To fold a hexacopter's arm, the user draws a latch pin sideways with finger and thumb, one on each end of the pin. This is the grip for one end.

- It screws onto an M3 stud 5.5 mm long, whose first 1.5 mm is an unthreaded relief. It seats on the pin's 5 mm shoulder, 0.2 mm outside a flat cheek that it must slide past.
- The pull is across the stud, up to 50 N shared by two grips, over 7 mm of travel.
- Hub plates lie 14.5 mm above and 20.5 mm below the stud's axis.
- Crews must find it at a glance on a black frame.
- It is used outdoors. With twelve to a frame, 3,600 are needed a year.

At a glance means colour, so the knob is 6061 aluminium, anodised red. It is turned complete from bar.

It is 8 mm in diameter and 9 mm long. That gives a fingertip something to push against and leaves 10.5 mm to the nearer hub plate. The inner end is a flat 7.5 mm rim that seats on the pin's shoulder. Next to it is a 6 mm neck, 2 mm wide.

The M3 thread runs 6 mm from the seat, so the 5.5 mm stud ends inside it and engages over 4 mm past its relief. Beyond the thread the outer end opens into a cup 5 mm across and 3 mm deep. No stud end stands out to catch a glove, and the outer edge is chamfered 0.3 mm.

CAD program (FreeCAD, mm):

```python
"""Knob."""

import FreeCAD as App
import Part
from FreeCAD import Vector

LEAD_IN = 0.3
M3 = 3
KNOB_D, KNOB_L, KNOB_RIM_D, KNOB_RIM_L, KNOB_NECK_D, KNOB_NECK_L = 8, 9, 7.5, 1.5, 6, 2
KNOB_CUP_D, KNOB_CUP_L = 5, 3

neck_end = KNOB_RIM_L + KNOB_NECK_L
half = [(0, 0), (KNOB_RIM_D / 2, 0), (KNOB_RIM_D / 2, KNOB_RIM_L), (KNOB_NECK_D / 2, KNOB_RIM_L), (KNOB_NECK_D / 2, neck_end),
        (KNOB_D / 2, neck_end), (KNOB_D / 2, KNOB_L - LEAD_IN), (KNOB_D / 2 - LEAD_IN, KNOB_L), (0, KNOB_L), (0, 0)]
profile = Part.Face(Part.makePolygon([Vector(x, 0, z) for x, z in half]))
knob = profile.revolve(Vector(0, 0, 0), Vector(0, 0, 1), 360)

hole = Part.makeCylinder(M3 / 2, KNOB_L + 2, Vector(0, 0, -1))
cup = Part.makeCylinder(KNOB_CUP_D / 2, KNOB_CUP_L + 1, Vector(0, 0, KNOB_L - KNOB_CUP_L))
knob = knob.cut(hole).cut(cup).removeSplitter()

result = knob
Part.show(result)
```
